A pool robot's pump motor hangs in a dry case under a lid that closes the case, lets the shaft out and carries off 21 W of heat into the water flowing over it. Heights are from the motor's face. The motor is 57 mm across, with a 22 x 2 mm pilot, four M4 holes on a 38 mm circle and an 8 mm shaft at 2,800 rpm. The case has a 64.1 mm bore, whose rim lies at 11 mm, with posts for 3.5 mm screws at ±29/±29 mm. Two legs of the pump's duct, about 4 mm thick, must be located at ±41 mm on the axis between the posts. Standard shaft seals of 8 x 22 x 7 mm are to be used. The propeller pushes down with up to 40 N, under 2.5 m of chlorinated water. Yearly need: 12,000.

Heat rules out plastic: 15.5 mm of it over the motor's face would need some 400 K to pass 21 W. Aluminium needs about 1 K. I use 6061-T6, forged to a blank, turned all over and anodised against the pool water.

One 22 mm bore takes the motor's pilot at the bottom and two shaft seals above it, so shaft and seals share a centre. There is room for grease between the seals. A lip of 15 mm bore stops them at the top.

The skirt is 63.7 mm across and carries an O-ring in a 3.3 mm groove. A flange, 92 mm across and 4.5 mm thick, lies on the case's rim. Its top is flat, so no water stands round the screws.

Four 4.4 mm holes pass the motor's screws, four of 4 mm the case's. The motor's four lead from the water into the dry case, so each of their screws needs a bonded seal, 7 mm across and 1 mm thick, under its head. The case's four lie outside the O-ring and need none. Two of 4.2 mm locate the duct's legs, and so centre the duct on the propeller.

The model, in FreeCAD:

```python
"""Pump cap. It cools the motor, whose face is at z = 0. Its top is flat, so no water stands round the screws, and it holds two seals with grease between them."""

import math
import FreeCAD as App
import Part
from FreeCAD import Vector

DUCT_LEG = (4.8, 4.2)  # at its root; its hole in the pump's cap
GROOVE = (3.3, 1.95)
SEAL = (22, 7)
PUMP_PILOT = (22, 2)
PUMP_PCD = 38
PUMP_Z = 197
TURRET_D, TURRET_Z, POST, PUMP_CAP, CAP_LEG_X = 64, 208, 29, (92, 4.5), 41


def polar(r, angle, centre=(0, 0)):
    return centre[0] + r * math.cos(math.radians(angle)), centre[1] + r * math.sin(math.radians(angle))


def corners(*spots):
    """Each (a, b, ...) mirrored in a and in b."""
    return [(i * a, j * b, *rest) for a, b, *rest in spots for i in (1, -1) for j in (1, -1)]


def both(*spots):
    """Each (a, ...) mirrored in a."""
    return [(i * a, *rest) for a, *rest in spots for i in (1, -1)]


def ring_of(count, r, start=0, centre=(0, 0)):
    return [polar(r, start + k * 360 / count, centre) for k in range(count)]


CAP_SKIRT, SEAL_SEAT, SEAL_LIP, RING_Z = TURRET_D / 2 - 0.15, PUMP_PILOT[1] + 0.4 + 2 * SEAL[1], 15, 5.5
CAP_STEP = TURRET_Z - PUMP_Z
CAP_TOP, CAP_BOSS = CAP_STEP + PUMP_CAP[1], (SEAL[0] + 6.4, SEAL_SEAT + 2.5)


def cap_holes():
    """Spot, diameter and depth: for the motor's screws, the case's four posts and the duct's two legs."""
    return [*[(spot, 4.4, CAP_TOP) for spot in ring_of(4, PUMP_PCD / 2)], *[(spot, 4, PUMP_CAP[1]) for spot in corners((POST, POST))], *[(spot, DUCT_LEG[1], PUMP_CAP[1]) for spot in both((CAP_LEG_X, 0))]]


r, seal, (boss, crown) = PUMP_CAP[0] / 2, SEAL[0] / 2, CAP_BOSS
groove_r = TURRET_D / 2 - GROOVE[1] - 0.05
profile = [(seal + 0.4, 0), (CAP_SKIRT - 0.5, 0), (CAP_SKIRT, 1.2),
           (CAP_SKIRT, RING_Z - GROOVE[0] / 2), (groove_r, RING_Z - GROOVE[0] / 2), (groove_r, RING_Z + GROOVE[0] / 2), (CAP_SKIRT, RING_Z + GROOVE[0] / 2),
           (CAP_SKIRT, CAP_STEP), (r, CAP_STEP), (r, CAP_TOP), (boss / 2, CAP_TOP), (boss / 2, crown - 1), (boss / 2 - 1, crown),
           (SEAL_LIP / 2, crown), (SEAL_LIP / 2, SEAL_SEAT), (seal, SEAL_SEAT), (seal, 1)]
wire = Part.makePolygon([Vector(x, 0, z) for x, z in profile + profile[:1]])
cap = Part.Face(wire).revolve(Vector(0, 0, 0), Vector(0, 0, 1), 360)
cap = cap.cut([Part.makeCylinder(d / 2, depth, Vector(*spot, CAP_TOP - depth)) for spot, d, depth in cap_holes()])

result = cap
Part.show(result)
```
